The outer bearing of a tracked machine's drive shaft sits on a removable arm. The part wanted here joins that arm to the track beam. 200 are needed a year.

Measure from the shaft's axis, forward and down, and sideways from the track's centreline.
- The beam's flat steel top is 70 down. It ends 100 forward of the axis. It is 3.4 mm sheet, with ribs welded across under it at 118 and 192 forward.
- The arm is a 9.5 mm plate whose inner face lies 39.5 outboard and whose lower edge lies 67 down. It has holes for M10 bolts at 182 forward, 44 down and at 134 forward, 38 down. Two 8 mm dowels join it to the part at 200 forward, 52 down and at 118 forward, 56 down; their holes are reamed through both together, once the shaft runs free.
- Bolts go in from outside. There is no room for a spanner behind.
- The bearing loads the arm at the axis, 49.5 outboard, with 5 kN forward and 4 kN down.
- Keep 115 clear of the axis, for the sprocket.
- Wet soil and stones.

A flat plate standing on the beam is enough, since the arm bolts against its side. I laser-cut it from 9.5 mm S235 and weld it along a foot 114 mm long. The beam's ribs stand under that foot, and keep its thin top from bending.

The arm leaves only 3 mm above the beam for a weld on its side, and an ordinary fillet there would hold it off the plate. So the foot has a 4 mm bevel along that edge, to be filled and ground flush before the arm goes on. The opposite edge has the same bevel, so that one plate serves the left track and the right; the weld on that side can stay as it is laid. Between the two, 1.5 mm of the thickness stays unwelded.

In its own plane the bearing's load makes 4 kN × 157 mm − 5 kN × 70 mm = 278 N m at the middle of the foot, only 16 MPa over the 8 mm that are welded. The sideways offset counts for more. The load acts 14.8 mm outboard of the plate's middle, so 4 kN bends it with 59 N m. Over 114 × 9.53² / 6 = 1,725 mm³ that is 34 MPa, and the unwelded strip, in the middle of the thickness, adds less than 1% to it. The 5 kN has the same lever, and twists the plate about the upright with 74 N m, which is 23 MPa of shear. With the direct load's 4 MPa of pressure and 5 MPa of shear, the foot bears at most √((34 + 16 + 4)² + 3 × (23 + 5)²) = 73 MPa, and S235 yields at 235.

The bolt holes are tapped M10 in the plate itself, so no nut is needed behind. The dowels are 82 mm apart and carry the arm's moment, which bolts in clearance holes would let slip. A laser-cut hole is too rough for a dowel, and the arm can lie 0.5 mm off in its bolts' clearance, more than a reamer cleans up. So the laser leaves these two out of the plate. They are drilled at 7.8 mm and reamed to 8 mm through arm and plate together, with the arm bolted on and the shaft running free.

The outline just surrounds the four holes, and its rear edge stays 116 mm from the axis.

CAD program (FreeCAD, mm):

```python
"""Arm lug. The origin is on the shaft's axis, at the middle of the plate's thickness, 34.7 outboard of the track's centreline.
x points rearward and y up. The places below are the machine's own: rearward from its middle, and up from the ground.
The dowel holes are drawn as reamed."""

import FreeCAD as App
import Part
from FreeCAD import Vector

LUG_T = 9.53
SPROCKET = (845, 300)
BEAM_TOP = 230
ARM_BOLTS = ((663, 256), (711, 262))
ARM_PINS, ARM_PIN = ((645, 248), (727, 244)), (8, 18)
FOOT_BEVEL = 4  # on both sides, so that the plate fits either track; filled, and ground flush on the arm's side


def drill(shape, d, spots, depth=30):
    """Holes at spots of the XY plane, reaching depth to both sides of it."""
    return shape.cut([Part.makeCylinder(d / 2, 2 * depth, Vector(x, y, -depth)) for x, y in spots])


ARM_HOLES, PIN_HOLES = ([(y - SPROCKET[0], z - SPROCKET[1]) for y, z in spots] for spots in (ARM_BOLTS, ARM_PINS))

foot = BEAM_TOP - SPROCKET[1]
outline = [(-214, foot), (-100, foot), (-106, foot + 18), (-117, foot + 55), (-204, foot + 48)]
profile = Part.makePolygon([Vector(x, y, -LUG_T / 2) for x, y in outline + outline[:1]])
lug = Part.Face(profile).extrude(Vector(0, 0, LUG_T))
# the foot's long edges, one on each side of the plate
foot_edges = [e for e in lug.Edges if abs(e.CenterOfMass.y - foot) < 0.01 and abs(e.CenterOfMass.z) > 1]
lug = lug.makeChamfer(FOOT_BEVEL, foot_edges)
lug = drill(lug, 10, ARM_HOLES)
lug = drill(lug, ARM_PIN[0], PIN_HOLES)

result = lug
Part.show(result)
```
